A cabinet door must keep out dust and splashes (IP54) along its whole edge. Design the seal between door and body.

- The seal stays on the door's flat inner face. Datum: that face and its centre.
- The body has a raised steel lip, 1.5 mm thick. Its middle line is a rectangle of 354.5 x 560.5 mm about the centre.
- With the door shut, the lip's edge stands 3 mm from the door's inner face.
- Two lock nuts on the door come as close as 6.4 mm to the lip's middle line, on its inner side.
- The hinges have some play, and the lip is folded and welded, so it won't always meet the seal in its middle.
- Two hand-turned locks on one side close the door. The seal must spring back after long closure at up to 40 °C.
- Yearly need: 1,000.

A thin lip pressing into something soft seals well, as long as the soft part has no joints and is wide enough to be hit. I chose polyurethane foam, made as one endless bead on the door. A cut strip would leave a butt joint for water to find.

The bead is 5 mm high. The shut door leaves 3 mm, so the lip sinks in 2 mm: 2 / 5 = 40%. Foam takes that with little force, which suits hand-turned locks.

It is 8 mm wide at the door and centred on the lip's line. The 1.5 mm lip can therefore sit about 3 mm to either side before it reaches the bead's edge. Inward, the bead takes 4 mm of the 6.4 mm up to the lock nuts.

The sides taper by 2° and the crown's edges are rounded to 2 mm. The corners are part of the same loop, so the seal is unbroken there too.

The model, in CadQuery:

```python
"""Door gasket."""

import cadquery as cq

WIDTH = 400
HEIGHT = 600
SHEET = 1.5  # thickness of the body's lip
RIM = 22
END_RIM = 19
LIP_X = WIDTH / 2 - RIM
BEAD_W, BEAD_H = 8, 5
DRAFT = 2


def grown(size, by):
    """The same outline, larger all round."""
    w, h, r = size
    return (w + 2 * by, h + 2 * by, max(r + by, 0.5))


def outline(w, h, r):
    """A rectangle with rounded corners."""
    return cq.Sketch().rect(w, h).vertices().fillet(r)


lip = (2 * LIP_X - SHEET, HEIGHT - 2 * END_RIM - SHEET, 2)

pocket = (
    cq.Workplane("XY", origin=(0, 0, -BEAD_H))
    .placeSketch(outline(*grown(lip, 0.2 - BEAD_W / 2)))
    .extrude(BEAD_H, taper=DRAFT)
)
bead = (
    cq.Workplane(cq.Plane(origin=(0, 0, 0), xDir=(1, 0, 0), normal=(0, 0, -1)))
    .placeSketch(outline(*grown(lip, BEAD_W / 2)))
    .extrude(BEAD_H, taper=DRAFT)
    .cut(pocket)
)

result = cq.Workplane(obj=bead.val()).faces("<Z").edges().fillet(2)
```
